Design the shaft of a small direct-drive propeller motor. Heights count from the underside of the motor's base.

Two ball bearings with 1.5 mm bores fill 0 to 1.2 mm and 4.8 to 6 mm; their inner rings are 2.2 mm outside, and the shaft must slide through them. The turning bell's cap has a 2 mm bore from 6.5 to 8.4 mm and is driven by the shaft. A nylon propeller hub, bored to grip a 1.5 mm shaft, stands on the cap and ends at 13.5 mm. A 0.2 mm washer and a 0.3 mm E-clip for a 1.2 mm groove hold the rotor down against thrust of 0.5 N.

Propellers are pushed on by hand, with a hard block under the shaft's tail; screw heads beside it reach down to -2 mm, and the nuts and ends of the arm's screws, 7 mm and more from the axis, to -2.8 mm. Torque: 5.5 mN m. Crashes try to bend it, and it gets damp. The narrowest grooving blade is 0.4 mm. 8,000 a year.

Crashes and damp settle the material: 420 stainless steel, turned, hardened and ground. Torque is no issue, at 5.5 / (π x 1.5³ / 16) = 8 MPa.

The journals are 1.495 mm and slide through both bearings. Above them a collar of 2.02 mm is pressed into the cap with 0.02 mm of interference. Its lower face, 1.92 mm across, rests on the upper inner ring without reaching the ring's outer edge. Its top is flush with the cap, and the shaft goes on at 1.5 mm to the hub's end, with a 0.2 mm chamfer to start the nylon.

The clip's groove runs from -0.2 to -0.6 mm. The 0.4 mm blade makes it 0.1 mm wider than the clip, and that becomes the rotor's end play.

The tail ends at -2.3 mm, 0.3 mm beyond the screw heads, so a block that stays within 7 mm of the axis meets the shaft first and the bearings are spared the push. A wider one can meet the ends of the arm's screws, 0.5 mm below the tail, and the bearings then take the push.

The part in OpenSCAD (millimetres):

```openscad
// Shaft. The collar is pressed into the cap; the upper bearing bears on one side of it and the propeller on the other.

$fn = 96;

SHEET = 1.2;
HEAD_HEIGHT = 0.8;
TUBE_TOP = 6;
CAP_TOP = 8.4;
PRESS = 0.02;
SHAFT_D = 1.5;
SHAFT_TOP = 13.5;
COLLAR_D = 2;
JOURNAL_D = SHAFT_D - 0.005;  // g5: it slides through both inner rings
SHAFT_TAIL = -SHEET - HEAD_HEIGHT - 0.3;
WASHER = 0.2;
GROOVE_D = 1.2;
GROOVE_WIDTH = 0.4;  // the narrowest blade, for the standard's 0.34; it leaves the rotor 0.1 of end play
LEAD_IN = 0.1;

r = SHAFT_D / 2;
journal = JOURNAL_D / 2;
collar = (COLLAR_D + PRESS) / 2;

module profile() {
    difference() {
        polygon([
            [0, SHAFT_TAIL],
            [journal - LEAD_IN, SHAFT_TAIL],
            [journal, SHAFT_TAIL + LEAD_IN],
            [journal, TUBE_TOP],
            [collar - LEAD_IN / 2, TUBE_TOP],
            [collar, TUBE_TOP + 2 * LEAD_IN],
            [collar, CAP_TOP],
            [r, CAP_TOP],
            [r, SHAFT_TOP - 2 * LEAD_IN],
            [r - 2 * LEAD_IN, SHAFT_TOP],
            [0, SHAFT_TOP]
        ]);
        translate([GROOVE_D / 2, -WASHER - GROOVE_WIDTH])
            square([r, GROOVE_WIDTH]);
    }
}

rotate_extrude() profile();
```
